- Outer half of a telescopic bar that keeps two worn seat legs apart.
- Datum: the axis of its hinge pin; distances run along the bar.
- Hinge: a 6 mm pin with an E-clip, in a fork 12.4 mm wide inside. A tongue in the fork, 4.2 mm thick, ends 8.9 mm from the axis. The hinge must stop at 25 degrees one way and 55 the other.
- The mating rod is 16 mm across, with a 4.2 mm slot along its underside. Its tip stands at 14, 28 or 42 mm.
- A sprung catch, 5.4 mm across, sits 8 mm behind the rod's tip, points up, and reaches 13 mm from the centreline. Its top 2.5 mm are a cone that narrows to a 1 mm tip. A fingertip must free it.
- A 3 × 8 mm screw from the rear runs in a 2.5 mm deep groove in the rod and stops it at the widest setting.
- Load: sideways sway and twist; no sitter's weight.
- One per product: 20,000 a year.

Sway tries to kink the bar and twist tries to shear the catch, so guidance decides the shape. The sleeve is moulded in PA6-GF30. Its tube is 22 mm across and 53 mm long, from 10 to 63 mm; with the eye the part is 73 mm long. At the widest setting 21 mm of rod stays inside.

- **Bore:** drafted so that its core draws, but with four straight lands that give the rod 0.25 mm of play. Full draft would let it rock.
- **Key:** a rib in the bore enters the rod's slot and takes the twist off the catch.
- **Holes:** three, at 22, 36 and 50 mm, on a flat 12.5 mm above the centreline. Each has a dish 12.6 mm wide and 2.2 mm deep, so a fingertip can press the catch about 2.2 mm, until only its cone stands in the hole. Sliding the bar then drives the cone under the hole's inner edge.
- **Eye:** 12 mm thick, with two horns that land flat on the fork's tongue at 25 and 55 degrees. It is cored by a slot from below, which leaves two full flanks against sway and houses the pin's clip.
- Four grooved rings, 26 mm across, circle the outside.

The part in FreeCAD (millimetres):

```python
"""Width sleeve."""

import math

import FreeCAD as App
import Part
from FreeCAD import Vector

OVERALL_W, PAD_W = 265, 119
LEG_X = (OVERALL_W - PAD_W) / 2
DRAFT = 0.6
PLAY = 0.25  # running fits, on the diameter or width
LEAD_IN = 0.4
STOP_SCREW = (3, 8, 5.3, 2, 1.34)
PILOT, TIP_ROOM = 0.84, 0.6  # a pilot hole's mouth, as a share of its screw; the room under a screw's tip
SPLAY_PIN = (6, 20.7, 9, 1.5)
SPLAY_X = 25
SPLAY_IN, SPLAY_OUT = 25, 55  # a hip spreads 45 degrees at most; when the feet cross, the shanks meet before the splay ends
HUB_R, HORN_REACH, HORN_T, HORN_ROOT_R, STOP_TONGUE = 8, 12, 3.6, 0.9, 4.2  # each hip hinge ends where a horn lies flat on a tongue of the fork
EYE_T = 12
ROD_D, SLEEVE_D, SLEEVE_L, SLEEVE_START = 16, 22, 53, 10
BAR_SLOT_W, EYE_SLOT_TOP, ROD_SLOT_TOP, KEY_TOP = 4.2, 6, 3.8, -5.6  # eyes and rod are cored from below, and the sleeve's key runs in that slot
SLEEVE_LAND_W = 2.6
SLEEVE_LAND_ANGLES = (35, 145, 215, 325)
RINGS, RING_D, RING_W, RING_GROOVE = 4, 26, 6.5, 1.4
WIDTH_STEP, WIDTH_HOLE_X, WIDTH_FLAT = 14, 36, 12.5
FINGER_DISH = (12.6, 2.2)  # round each hole, so that a fingertip reaches the catch
CATCH_D = 5.4
CATCH_FROM_TIP = 8
WIDTH_STOP_X, WIDTH_STOP_R = 52, 13.9


def sin(angle):
    return math.sin(math.radians(angle))


def cos(angle):
    return math.cos(math.radians(angle))


def tan(angle):
    return math.tan(math.radians(angle))


TO_RIGHT = App.Rotation(Vector(0, 1, 0), 90)
TO_FRONT = App.Rotation(Vector(1, 0, 0), -90)
TO_REAR = App.Rotation(Vector(1, 0, 0), 90)
BAR_SPAN = 2 * (LEG_X - SPLAY_X)


def placed(shape, rotation, at=(0, 0, 0)):
    """A copy of the shape, turned about the origin and then moved."""
    return shape.transformed(App.Placement(Vector(*at), rotation).toMatrix())


def outline(*corners):
    """A flat, closed wire; a corner given as (x, y, r) is rounded to that radius."""
    points, turns = [Vector(corner[0], corner[1], 0) for corner in corners], []
    for k, (point, corner) in enumerate(zip(points, corners)):
        if len(corner) == 2:
            turns.append([point])
            continue
        back = (points[k - 1] - point).normalize()
        on = (points[(k + 1) % len(points)] - point).normalize()
        radius, half = corner[2], back.getAngle(on) / 2
        reach = radius / math.tan(half)
        crown = point + (back + on).normalize() * (radius / math.sin(half) - radius)
        turns.append([point + back * reach, crown, point + on * reach])
    edges = []
    for turn, following in zip(turns, turns[1:] + turns[:1]):
        if len(turn) == 3:
            edges.append(Part.Arc(*turn).toShape())
        edges.append(Part.LineSegment(turn[-1], following[0]).toShape())
    return Part.Wire(edges)


def mirrored(corners):
    """The same corners on the other side of x = 0, in the opposite order."""
    return [(-x, *rest) for x, *rest in reversed(corners)]


def across(profile, x0, x1):
    """A (y, z) profile extruded from x0 to x1."""
    prism = Part.Face(profile).extrude(Vector(0, 0, x1 - x0))
    return placed(prism, App.Rotation(Vector(1, 1, 1), 120), (x0, 0, 0))


def rounded(width, radius):
    """A square with rounded corners about the origin."""
    half = width / 2
    return outline((half, half, radius), (-half, half, radius), (-half, -half, radius), (half, -half, radius))


def turned(*corners):
    """An (r, z) outline revolved about z."""
    face = Part.Face(placed(outline(*corners), TO_REAR))
    return face.revolve(Vector(0, 0, 0), Vector(0, 0, 1), 360)


def core_pin(d, depth, draft=DRAFT):
    """A hole's steel: d across at z = 0, narrowing toward z = -depth."""
    return turned((0, 0), (d / 2, 0), (d / 2 - depth * tan(draft), -depth), (0, -depth))


def pilot_hole(screw, through=0):
    """The hole for a screw that first passes through so much of other pieces."""
    return core_pin(PILOT * screw[0], screw[1] - through + TIP_ROOM)


def horn(angle, side):
    """Corners of a stop horn on a hub, from its root outward. A tongue that lies along -x lands flat on it after turning so far toward that side."""
    spots = ((HUB_R - 2, 0), (HORN_REACH, 0), (HORN_REACH - 1, HORN_T))
    return [Vector(-along * cos(angle) + (STOP_TONGUE / 2 + out) * sin(angle), side * (along * sin(angle) + (STOP_TONGUE / 2 + out) * cos(angle)), 0) for along, out in spots]


def horn_root(angle, side, inset):
    """Start, middle and end of the arc from a horn to its hub."""
    out = STOP_TONGUE / 2 - HORN_ROOT_R
    along = math.sqrt((HUB_R + HORN_ROOT_R) ** 2 - out ** 2)
    to_horn = Vector(sin(angle), side * cos(angle), 0)
    center = Vector(-cos(angle), side * sin(angle), 0) * along + to_horn * out
    to_hub = center * (-1 / center.Length)
    middle = (to_horn + to_hub).normalize()
    return [center + way * (HORN_ROOT_R + inset) for way in (to_horn, middle, to_hub)]


def horned_hub(upper, lower, above, below, inset=0):
    """A hub with a horn at each of those angles, rounded at their roots. Its outline runs on through the corners above and below.

    All its sides are moved inward by the inset.
    """
    corners = [*horn(upper, 1)[:2], *above, *below, *reversed(horn(lower, -1))]
    upper_root, lower_root = horn_root(upper, 1, inset), horn_root(lower, -1, inset)
    points = [upper_root[0]]
    for before, corner, after in zip(corners, corners[1:], corners[2:]):
        a, b = (corner - before).normalize(), (after - corner).normalize()
        a, b = Vector(a.y, -a.x, 0), Vector(b.y, -b.x, 0)
        points.append(corner + (a + b) * (inset / (1 + a.dot(b))))
    points.append(lower_root[0])
    edges = [Part.LineSegment(a, b).toShape() for a, b in zip(points, points[1:])]
    edges.append(Part.Arc(*lower_root).toShape())
    edges.append(Part.Arc(lower_root[2], Vector(inset - HUB_R, 0, 0), upper_root[2]).toShape())
    edges.append(Part.Arc(*reversed(upper_root)).toShape())
    return Part.Wire(edges)


def pivot_bore(pin, width, draft=DRAFT, play=PLAY):
    """A running bore for that pin along z, through that width, with a lead-in at each end."""
    waist, z = (pin[0] + play) / 2, width / 2
    r = waist + (z - LEAD_IN) * tan(draft)
    return turned((0, z), (r + LEAD_IN, z), (r, z - LEAD_IN), (waist, 0), (r, LEAD_IN - z), (r + LEAD_IN, -z), (0, -z))


def bar_eye():
    """The eye of rod and sleeve, about the origin, its neck toward +x. The horns on its tail stop the leg's splay."""
    neck = SLEEVE_START + 1
    above = [horn(SPLAY_OUT, 1)[2], Vector(neck, HUB_R - 0.8, 0)]
    below = [Vector(neck, 0.8 - HUB_R, 0)]
    sections = []
    for z in (-EYE_T / 2, 0, EYE_T / 2):
        section = horned_hub(SPLAY_OUT, SPLAY_IN, above, below, abs(z) * tan(DRAFT))
        sections.append(section.translated(Vector(0, 0, z)))
    eye = Part.makeLoft(sections, True, True)
    return placed(eye.cut(pivot_bore(SPLAY_PIN, EYE_T)), TO_REAR)


def sleeve_slot():
    """The slot under the eye, from below. It leaves two full flanks, which bear the seated frame's sway, and houses the splay pin's clip."""
    low = -RING_D / 2 - 1
    roof = [(HUB_R - 2, EYE_SLOT_TOP), (SLEEVE_START - 0.6, ROD_SLOT_TOP)]
    flank = [(BAR_SLOT_W / 2 + (KEY_TOP - z) * tan(DRAFT), z) for z in (low, -low)]
    side = outline((-HORN_REACH - 1, low), (-HORN_REACH - 1, EYE_SLOT_TOP), *roof, (roof[-1][0] + 0.2, low))
    slot = Part.Face(side.translated(Vector(0, 0, -BAR_SLOT_W))).extrude(Vector(0, 0, 2 * BAR_SLOT_W))
    return placed(slot, TO_REAR).common(across(outline(*flank, *mirrored(flank)), -BAR_SPAN, BAR_SPAN))


def sleeve_bore():
    """Drafted, with four straight lands in which the rod runs, and a key that takes the bar's torque off the catch."""
    end, floor, r = SLEEVE_START + SLEEVE_L, WIDTH_HOLE_X - WIDTH_STEP - CATCH_FROM_TIP, (ROD_D + PLAY) / 2
    mouth = r + 0.1 + (end - floor) * tan(DRAFT)

    def rib(crest, width, angle):
        side = outline((floor - 1, crest), (end - 2 * LEAD_IN, crest), (end, crest + 2 * LEAD_IN), (end + 1, SLEEVE_D), (floor - 1, SLEEVE_D))
        prism = Part.Face(side.translated(Vector(0, 0, -width / 2))).extrude(Vector(0, 0, width))
        return placed(prism, App.Rotation(Vector(1, 0, 0), angle))

    bore = placed(turned((0, end), (mouth + LEAD_IN, end), (mouth, end - LEAD_IN), (r + 0.1, floor), (0, floor)), TO_RIGHT)
    for angle in SLEEVE_LAND_ANGLES:
        bore = bore.cut(rib(r, SLEEVE_LAND_W, angle))
    return bore.cut(rib(-KEY_TOP, BAR_SLOT_W - PLAY, -90))


def sleeve_holes():
    (dish, depth), r = FINGER_DISH, CATCH_D / 2 + 0.2
    hole = turned((0, 0), (dish / 2, 0), (r + 0.04, -depth), (r, -6), (0, -6))
    return [hole.translated(Vector(WIDTH_HOLE_X + k * WIDTH_STEP, 0, WIDTH_FLAT)) for k in (-1, 0, 1)]


def make_width_sleeve():
    """Origin at its splay pin (the hinge pin), the mouth toward +x, up toward +z. Its eye is the same as the rod's.

    The rear lies toward +y here, so what is placed with TO_FRONT faces the rear.
    """
    r, end = SLEEVE_D / 2, SLEEVE_START + SLEEVE_L
    pitch = (SLEEVE_L - RING_W) / (RINGS - 1)
    sleeve = bar_eye().fuse(placed(turned((0, SLEEVE_START - 0.3), (r, SLEEVE_START), (r, end), (0, end)), TO_RIGHT))
    ridge = [(r - 1, RING_W / 2), (RING_D / 2, RING_W / 2 - 0.3, 1), (RING_D / 2, RING_GROOVE / 2), (RING_D / 2 - 1, RING_GROOVE / 2 - 0.2)]
    ring = turned(*ridge, *[(radius, -z, *corner) for radius, z, *corner in reversed(ridge)])
    for k in range(RINGS):
        sleeve = sleeve.fuse(placed(ring, TO_RIGHT, (SLEEVE_START + RING_W / 2 + k * pitch, 0, 0)))
    sleeve = sleeve.removeSplitter()
    # Flat strip with the three holes for the catch
    sleeve = sleeve.fuse(across(outline((-7, WIDTH_FLAT), (7, WIDTH_FLAT), (7.5, 6), (-7.5, 6)), SLEEVE_START + 0.6, end - 0.6))
    sleeve = sleeve.cut(Part.makeBox(100, 40, 10, Vector(-20, -20, WIDTH_FLAT))).removeSplitter()

    rise = WIDTH_STOP_R - (r - 2)
    inset = rise * tan(3)
    stop = Part.makeLoft([rounded(6.6, 1.2), rounded(6.6 - 2 * inset, 1.2 - inset).translated(Vector(0, 0, rise))], True, True)
    sleeve = sleeve.fuse(placed(stop, TO_FRONT, (WIDTH_STOP_X, r - 2, 0))).removeSplitter()

    sleeve = sleeve.cut(sleeve_bore()).cut(sleeve_slot())
    for hole in sleeve_holes():
        sleeve = sleeve.cut(hole)
    sleeve = sleeve.cut(placed(pilot_hole(STOP_SCREW), TO_FRONT, (WIDTH_STOP_X, WIDTH_STOP_R, 0)))
    return sleeve.removeSplitter()


result = make_width_sleeve()
Part.show(result)
```
